The wrist of a prosthetic hand turns by hand against friction, which a disc spring provides. This part holds the spring on the wrist's hub and sets its force.

- Datum: the hub's end face; measure back along the hub.
- Hub: M12 × 1 male thread over the last 7.2 mm, with an 8 mm bore that must stay open for a plug.
- Disc spring: 25 mm outside, 12.2 mm bore. Its outer edge faces this part, 6.35 mm back, when it presses with 515 N.
- The force must be adjustable from the open end as the friction washer wears, and must not drift as the wrist turns.
- A cap closes over it with a 27 mm bore. The plug's 9 mm hexagon starts 0.5 mm beyond the hub's end.
- A 30 kg bag adds no load until it overcomes the spring.
- One per wrist, 150 wrists a year.

A nut is the plain answer: the hub has a thread, and turning the nut sets the spring. It is turned from 7075-T6, with thread and spring face cut in one chucking so that the face is square and presses evenly.

The spring bears on its outer edge, so the nut has a 25 mm flange, 2 mm thick. That leaves 1 mm all round inside the cap. Behind it is an 18 mm boss with two flats 16 mm apart, which a thin spanner reaches once the cap is off. The whole nut is 6.5 mm long. It ends 0.15 mm past the hub, short of the plug's hexagon, and uses nearly all of the thread.

An M2.5 set screw through the boss locks the setting. It sits between the flats, where the wall is a full 3 mm. Alone, its steel point would bruise the hub's aluminium thread, and the nut could then jam when it is next turned to take up wear. So a soft brass plug, 1.8 mm across and 1 mm long, goes in under the screw once the nut is on the hub. The 3 mm screw keeps 2 mm of thread in the wall and stands 1 mm out of the boss, still 3.5 mm clear of the cap.

CAD program (CadQuery, mm):

```python
"""Wrist retainer. An M12 x 1 nut on the hub: it sets the wrist's friction and takes up wear, and a set screw locks it.
Origin in the middle of the spring face, 6.35 back from the hub's end; z toward that end."""

import cadquery as cq

SET_SCREW = (2.5, 3)
HUB_THREAD = (12, 1)
DISC_D = 25
ADJUSTER_L, ADJUSTER_T, ADJUSTER_BOSS_D, ADJUSTER_FLATS = 6.5, 2, 18, 16  # the retainer is a nut that sets the spring

boss = (
    cq.Workplane("XY")
    .circle(ADJUSTER_BOSS_D / 2)
    .extrude(ADJUSTER_L)
    .intersect(cq.Workplane("XY").box(ADJUSTER_FLATS, DISC_D, ADJUSTER_L, centered=(True, True, False)))
)

# a brass plug under the set screw spares the hub's thread
set_screw = (
    cq.Workplane("XZ", origin=(0, 0, (ADJUSTER_T + ADJUSTER_L) / 2))
    .circle(SET_SCREW[0] / 2)
    .extrude(DISC_D)
)

result = (
    cq.Workplane("XY")
    .circle(DISC_D / 2)
    .extrude(ADJUSTER_T)
    .union(boss)
    .faces(">Z")
    .workplane(origin=(0, 0, 0))
    .hole(HUB_THREAD[0])
    .cut(set_screw)
)
```
